A robot hand stands on its round base by this one piece, which takes 0.7 N m of bending and lets ten 2 mm wire liners and a handful of leads through its middle. Measured from the base's top face at the centre of the wrist, it drops into a seat 34 × 24.2 mm and 1 mm deep with 3.5 mm corners, where M4 × 10 screws come up through 4 mm of plate at x = ±12.5; above z = 11 a sleeve 34 × 20 mm inside, with the same corners and 3 mm front and back walls, slips over it and is held by M4 × 10 screws at x = ±12.5, z = 16.5. A thin nylon chafe guard, 16.6 mm inside, is glued into the 17 mm bore from z = -5 to z = 22 and keeps liners and leads off the metal. The palm's tenon begins at z = 22.5, and the yearly need is 50.

Threads from three sides and a close fit at both ends call for metal: 6061-T6, milled from bar in two set-ups, cross-tapped in a jig and anodised.

The foot is 33.8 × 24 mm, 0.1 mm a side smaller than its seat. Above z = 11 the depth drops to 19.9 mm, which leaves a ledge of about 2 mm at front and back for the sleeve to stand on. The 3.6 mm corners clear the 3.5 mm ones in both neighbours. The top stops at z = 22, half a millimetre under the tenon, so the two never touch.

The bore is 17 mm, and the M4 threads on either side still have 2 mm of wall toward it. The threads from below are 8 mm deep for 6 mm of screw. They end 7.5 mm under the cross holes. Both ends have 0.5 mm chamfers to lead the piece in.

The model, in FreeCAD:

```python
"""Wrist post."""

import FreeCAD as App
import Part
from FreeCAD import Vector

SIDES = (-1, 1)
BRACKET_Z = (11, 34)
POST, SPIGOT, POST_Z = (33.8, 24), (33.8, 19.9), (-1, 22)
POST_R = 3.6
POST_THREAD = 8
LEAD_IN = 0.5
WRIST_SCREW = (12.5, 16.5)
PASSAGE_D = 17


def rounded_block(size, radius, bottom, top):
    """A block centred on Z, with its upright edges rounded."""
    length, width = size
    block = Part.makeBox(length, width, top - bottom, Vector(-length / 2, -width / 2, bottom))
    return block.makeFillet(radius, [e for e in block.Edges if e.BoundBox.ZLength > 1])


def hole(start, end, d):
    """A hole between two points."""
    way = Vector(*end) - Vector(*start)
    return Part.makeCylinder(d / 2, way.Length, Vector(*start), way)


x, z = WRIST_SCREW
post = rounded_block(POST, POST_R, POST_Z[0], BRACKET_Z[0])
post = post.fuse(rounded_block(SPIGOT, POST_R, BRACKET_Z[0], POST_Z[1])).removeSplitter()
ends = [e for e in post.Edges if min(abs(e.CenterOfMass.z - level) for level in POST_Z) < 1e-4]
post = post.makeChamfer(LEAD_IN, ends)
post = post.cut(hole((0, 0, POST_Z[0] - 1), (0, 0, POST_Z[1] + 1), PASSAGE_D))
for side in SIDES:
    post = post.cut(hole((side * x, -20, z), (side * x, 20, z), 4))
    post = post.cut(hole((side * x, 0, POST_Z[0]), (side * x, 0, POST_Z[0] + POST_THREAD), 4))

result = post
Part.show(result)
```
